Design the large belt wheel on a robot's swivel reducer. It sits on the end of the reducer's hollow input shaft: 112 mm outside, 80 mm bore, with six M6 threads on a 96 mm circle, 14 mm deep. A fixed cable sleeve of 74 mm comes up through the shaft and on through your wheel.

The belt is HTD 8M, 30 mm wide. The motor's wheel has 32 teeth and flanges, and the stage must be 2:1. Peak torque on your wheel is 57 Nm at up to 1,180 rpm, with frequent reversals. It runs in a closed, dry hub. We build 60 robots a year.

A 2:1 stage asks for 64 teeth, which gives a wheel of 161.6 mm. Reversals make inertia count, so it is aluminium 6061-T6, milled from plate. At this volume the grooves are drilled first and then milled to the HTD form.

The face is 37 mm wide, 3.5 mm more than the belt on each side. It has no flanges, because the motor's wheel guides the belt.

A recess of 112 mm, 4 mm deep, centres it on the shaft, with a chamfer to find the start. The 80 mm bore leaves 3 mm round the cable sleeve. Six M6 screws clamp 25 mm of metal, so M6 × 35 enter the shaft by 10 mm, and their heads are sunk. At a radius of 48 mm, 57 Nm is 1.2 kN; six screws at about 10 kN each hold 9 kN by friction of 0.15.

The model, in CadQuery:

```python
"""Swivel pulley."""

import math
import cadquery as cq


def ring(count, diameter, start=0, centre=(0, 0)):
    turns = [math.radians(start + 360 * k / count) for k in range(count)]
    return [(centre[0] + diameter / 2 * math.cos(a), centre[1] + diameter / 2 * math.sin(a)) for a in turns]


CLEAR = {3: 3.4, 4: 4.5, 5: 5.5, 6: 6.6, 8: 9, 10: 11, 12: 13.5, 16: 17.5}
COUNTERBORE = {4: 8, 5: 10, 6: 11, 8: 15, 10: 18, 12: 20, 16: 26}
LEAD_IN = 1


class SwivelStage:
    pitch = 8
    large = 64
    cord = 0.7
    groove = 5.5
    depth = 3.6
    tip = 0.9


def tip_radius(stage, teeth):
    return teeth * stage.pitch / math.tau - stage.cord


REDUCER_SHAFT, REDUCER_BORE = 112, 80
REDUCER_SHAFT_HOLES = ring(6, 96)
PULLEY_W = 37
PULLEY_RECESS = 4
PULLEY_SEAT = 25


def counterbored(body, level, points, m, depth, seat):
    """For a cap screw that clamps the thickness seat."""
    return (
        body.copyWorkplane(cq.Workplane("XY", origin=(0, 0, level)))
        .pushPoints(points)
        .cboreHole(CLEAR[m], COUNTERBORE[m], depth - seat, depth)
    )


def groove_circle(stage, teeth):
    """The diameter on which the grooves' round roots have their centres."""
    return 2 * (tip_radius(stage, teeth) - stage.depth) + stage.groove


def polar(r, degrees):
    a = math.radians(degrees)
    return cq.Vector(r * math.cos(a), r * math.sin(a), 0)


def toothed_wheel(stage, teeth, width):
    """Each HTD groove is a round root that opens out to the rim through two tip radii."""
    rim, root, pitch = tip_radius(stage, teeth), stage.groove / 2, 360 / teeth
    low, high = groove_circle(stage, teeth) / 2, rim - stage.tip
    spread = math.degrees(math.acos((low**2 + high**2 - (root + stage.tip) ** 2) / (2 * low * high)))

    start = polar(rim, 0.5 * pitch - spread)
    section = cq.Workplane("XY").moveTo(start.x, start.y)
    for k in range(teeth):
        turn = (k + 0.5) * pitch
        centre = polar(low, turn)
        ends, middles = [], []
        for side in (-spread, spread):
            tip_centre = polar(high, turn + side)
            inward = (centre - tip_centre).normalized()
            outward = polar(1, turn + side)
            ends.append(centre - inward * root)
            middles.append(tip_centre + (inward + outward).normalized() * stage.tip)
        section = (
            section.threePointArc(middles[0], ends[0])
            .threePointArc(polar(rim - stage.depth, turn), ends[1])
            .threePointArc(middles[1], polar(rim, turn + spread))
            .threePointArc(polar(rim, turn + pitch / 2), polar(rim, turn + pitch - spread))
        )
    return section.close().extrude(width)


def make_swivel_pulley():
    bore = cq.Workplane("XY").circle(REDUCER_BORE / 2).extrude(PULLEY_W)
    recess = cq.Workplane("XY").circle(REDUCER_SHAFT / 2).extrude(PULLEY_RECESS)
    pulley = (
        toothed_wheel(SwivelStage, SwivelStage.large, PULLEY_W)
        .cut(bore)
        .cut(recess)
        .faces("<Z")
        .edges("%CIRCLE")
        .filter(lambda e: abs(e.radius() - REDUCER_SHAFT / 2) < 0.01)
        .chamfer(LEAD_IN)
    )
    return counterbored(pulley, PULLEY_W, REDUCER_SHAFT_HOLES, 6, PULLEY_W - PULLEY_RECESS, PULLEY_SEAT)


result = make_swivel_pulley()
```
